A soft grip pad has to be screwed to the flat front of a robot finger's first link, and it needs something stiff to be moulded on. That is this part. Heights are from the knuckle axis, x is from the link's middle.

The pad covers heights 13 to 37 mm. The link has two M1.6 threads on its middle line, at 19 and 29; the screws are 3 mm long with 3.2 mm heads. A 0.8 mm tendon at x -4.05 comes up through the link's face from height 34 on, and must not rub. The finger cover's edges stand 15.2 mm apart on either side. Allow 10 N of sideways drag on the pad. Quantity: 1,000 a year.

It is a flat plate, so I cut it by laser from 1 mm 5052 sheet. It measures 14.6 x 24 mm, which backs the whole pad and leaves 0.3 mm to each cover edge.

The screws clamp the metal directly through two 1.8 mm holes, so the joint does not creep as it would with silicone under the heads. That leaves 2 mm of thread in the link.

The plate is anodised and primed for the bond. Two 2 mm holes, at x ±4.5 halfway up, fill with silicone and key the pad against drag if the bond weakens.

A slot 2.2 mm wide runs from height 31.5 out through the upper edge. The tendon rises in it with at least 0.5 mm on either side.

The part in OpenSCAD (millimetres):

```openscad
// Proximal carrier. Its x is from the link's middle, its y is the height from the knuckle axis, and its z runs through the plate from the pad toward the link.

$fn = 96;

eps = 0.01;
SIDES = [1, -1];
FAR = 200;  // past every edge of the hand
CHEEK = 5.0;
LINK = 7.3;
TENDON_SLOT = [-CHEEK, -2.8];
PAD_SCREW_Z = [19, 29];
CARRIER_T = 1;
CARRIER_KEY = 2;
CARRIER_KEY_X = 4.5;
CARRIER_SLOT = 31.5;
PAD_ROWS = [13, 37];  // height from the knuckle axis


module rect(u0, u1, v0, v1, r = 0) {
    offset(r = r)
        translate([u0 + r, v0 + r])
            square([u1 - u0 - 2 * r, v1 - v0 - 2 * r]);
}


// Holes in a carrier that the pad's silicone fills.
module carrier_keys() {
    z = (PAD_ROWS[0] + PAD_ROWS[1]) / 2;
    for (side = SIDES)
        translate([side * CARRIER_KEY_X, z])
            circle(d = CARRIER_KEY);
}


difference() {
    linear_extrude(CARRIER_T)
        rect(-LINK, LINK, PAD_ROWS[0], PAD_ROWS[1]);

    translate([0, 0, -eps])
        linear_extrude(CARRIER_T + 2 * eps) {
            carrier_keys();
            for (z = PAD_SCREW_Z)
                translate([0, z])
                    circle(r = 0.9);
            // the middle joint's tendon rises through it
            rect(TENDON_SLOT[0], TENDON_SLOT[1], CARRIER_SLOT, FAR, 1);
        }
}
```
